Oil for an underwater gripper crosses from a motor shaft to the spindle that the shaft drives, through small connectors that must not carry any of the drive torque. Each connector sits in two facing 8 mm sockets, 7.6 mm deep in the shaft and 6.6 mm deep in the spindle, with 0.2 mm between the two faces. The parts turn together but may be slightly out of line. Inside is oil at 207 bar, and round the joint is drain oil at about 1 bar. O-rings of 5.5 × 1.5 mm are to be used. The product takes four, so 24 a year.

A rigid joint would be sheared by any play in the drive, so the tube floats on two O-rings, one in each socket. It can rock on them and still seal.

It is 14 mm long in 14.4 mm of room, so it is never squeezed endwise. The outside is 7.95 mm. Grooves 2 mm wide, centred 2.5 mm from each end, have a root of 5.6 mm, which squeezes the 1.5 mm cord by a fifth. Between them the middle is relieved by 0.3 mm over 5 mm, where the two faces meet, so a small offset does not pinch it.

The bore is 3 mm. That leaves 1.3 mm of wall under the grooves, where 207 bar makes about 37 MPa. It is drilled, turned, grooved and parted off from 316 bar in one run.

The model, in CadQuery:

```python
"""Feed tube. It rocks on its two O-rings, so that it takes neither torque nor misalignment."""

import cadquery as cq

RUN = 0.05
FEED = 8
FEED_TUBE = 14
FEED_RING = (5.5, 1.5)
FEED_RINGS = (2.5, 11.5)


def groove(r, z, depth, width):
    """Four corners, in the order of rising z; a negative depth for a groove in a bore."""
    return [(r, z - width / 2), (r - depth, z - width / 2), (r - depth, z + width / 2), (r, z + width / 2)]


r, root, (low, high) = (FEED - RUN) / 2, FEED_RING[0] / 2 + RUN, FEED_RINGS
profile = [
    (1.5, 0),
    (r - 0.3, 0),
    (r, 0.3),
    *groove(r, low, r - root, 2),
    *groove(r, FEED_TUBE / 2, 0.3, high - low - 4),
    *groove(r, high, r - root, 2),
    (r, FEED_TUBE - 0.3),
    (r - 0.3, FEED_TUBE),
    (1.5, FEED_TUBE),
]
tube = cq.Workplane("XZ").polyline(profile).close().revolve(360, (0, 0, 0), (0, 1, 0))

result = tube
```
